A toy bus shows lit eyes through its front window; with the display off, the window must look plain and dark. Design the pane. Datum: floor level midway between the wheels, x left, y rearward, z up, in mm.
- Opening: 45 wide, z 22 to 46.2 at the sides and 49.2 in the middle, corner radii 2 below and 4 above. The wall is 1.9 thick, its outside bowed R105 about a vertical axis, foremost at y −47.2.
- It goes in from inside. Two pads then hold it, at x ±20.8 to ±22.5 and z 24.7 to 44.3, bearing 2.9 below the wall's outer face.
- Between the pads, a flat display front stands at y −43.1, over x ±19.8.
- Posts up to 3.7 across pass behind the wall at (x, z) = (±19.5, 49) and (0, 19.8); ribs as wide run from the upper two to the roof.
- It takes knocks in play but no roof load.
- 100,000 a year.

Smoked polycarbonate does both jobs: it hides a dark display, passes its light when lit, and stands knocks. It is moulded in a polished tool.

The pane fills the opening with 0.14 mm of play all round and lies 0.4 mm below the skin, so that the wall's edge takes the scratches. A flange 0.8 mm wider than the opening lies on the back of the wall and keeps the pane from falling out. It is 1 mm thick, which fills the space between wall and pads. It is notched for the three posts; the two ribs start above it. The gate sits on the flange too, out of sight.

A flat display behind a curved pane is the difficulty. At full depth the pane would run into the display near x = ±20. I hollow its back to leave 1.6 mm, following the same curve, which clears the display by about 0.2 mm at its ends.

The model, in FreeCAD:

```python
"""Windscreen."""

import math

import FreeCAD as App
import Part
from FreeCAD import Vector

NOSE = -47.2
END_BOW = 105  # radius of nose and tail in plan
ROOF = 55.8
WALL = 1.9
SLIP = 0.14  # play, a side, between two mouldings that slide together
SCREEN_HALF, SCREEN_LOW, SCREEN_EAVE, SCREEN_TOP, SCREEN_R = 22.5, 22, 46.2, 49.2, (2, 4)
WINDOW_HALF, WINDOW_LOW, WINDOW_EAVE, WINDOW_TOP, WINDOW_R = 22.5, 28.3, 48, 49.5, (5, 5)
PANE_SUNK = 0.4
FLANGE, FLANGE_T = 0.8, 1  # of the panes
SMALL_BOSS_D = 3.6
FLOOR_LOW = 6
DISPLAY_SCREWS = [(19.5, 49), (-19.5, 49), (0, 19.8)]


def bow(end, inset=0.0):
    """All that lies behind the nose's or the tail's face, so far inside it."""
    centre = Vector(0, end - END_BOW * (1 if end > 0 else -1), FLOOR_LOW - inset)
    return Part.makeCylinder(END_BOW - inset, 2 * ROOF, centre)


def pane_outline(end, grow=0.0):
    """The windscreen's or the rear window's opening: an arched top and round corners."""
    half, low, eave, top, radii = ((SCREEN_HALF, SCREEN_LOW, SCREEN_EAVE, SCREEN_TOP, SCREEN_R) if end == NOSE
                                   else (WINDOW_HALF, WINDOW_LOW, WINDOW_EAVE, WINDOW_TOP, WINDOW_R))
    half, low, eave, top = half + grow, low - grow, eave + grow, top + grow
    r_low, r_top = radii[0] + grow, radii[1] + grow

    # the arch, and the upper corners tangent to it and to the sides
    rise = top - eave
    arch_r = (half ** 2 + rise ** 2) / (2 * rise)
    arch_z = top - arch_r
    corner_x = half - r_top
    corner_z = arch_z + math.sqrt((arch_r - r_top) ** 2 - corner_x ** 2)
    angle = math.atan2(corner_z - arch_z, corner_x)
    mid_x = corner_x + r_top * math.cos(angle / 2)
    mid_z = corner_z + r_top * math.sin(angle / 2)
    arch_end_x = arch_r * math.cos(angle)
    arch_end_z = arch_z + arch_r * math.sin(angle)
    bevel = r_low * (1 - math.sqrt(0.5))

    def line(*points):
        return Part.LineSegment(*[Vector(x, end, z) for x, z in points]).toShape()

    def arc(*points):
        return Part.Arc(*[Vector(x, end, z) for x, z in points]).toShape()

    return Part.Face(Part.Wire([
        line((-half + r_low, low), (half - r_low, low)),
        arc((half - r_low, low), (half - bevel, low + bevel), (half, low + r_low)),
        line((half, low + r_low), (half, corner_z)),
        arc((half, corner_z), (mid_x, mid_z), (arch_end_x, arch_end_z)),
        arc((arch_end_x, arch_end_z), (0, top), (-arch_end_x, arch_end_z)),
        arc((-arch_end_x, arch_end_z), (-mid_x, mid_z), (-half, corner_z)),
        line((-half, corner_z), (-half, low + r_low)),
        arc((-half, low + r_low), (-half + bevel, low + bevel), (-half + r_low, low)),
    ]))


def on_end(end, outline, outer, inner):
    """The layer between two depths under the nose's or tail's face, within an outline."""
    layer = outline.translated(Vector(0, -8, 0)).extrude(Vector(0, 16, 0))
    return layer.common(bow(end, outer)).cut(bow(end, inner))


end = NOSE

flange = on_end(end, pane_outline(end, FLANGE), WALL, WALL + FLANGE_T)
if end == NOSE:
    boss_r = SMALL_BOSS_D / 2 + 0.2
    for x, z in DISPLAY_SCREWS:
        flange = flange.cut(Part.makeCylinder(boss_r, 16, Vector(x, end - 8, z), Vector(0, 1, 0)))
    for x, z in DISPLAY_SCREWS[:2]:
        flange = flange.cut(Part.makeBox(2 * boss_r, 16, ROOF - z, Vector(x - boss_r, end - 8, z)))

glass = on_end(end, pane_outline(end, -SLIP), PANE_SUNK, WALL)
glass = glass.fuse(flange).removeSplitter()
glass = glass.cut(on_end(end, pane_outline(end, -1.4), WALL + 0.1, 5))

result = glass.removeSplitter()
Part.show(result)
```
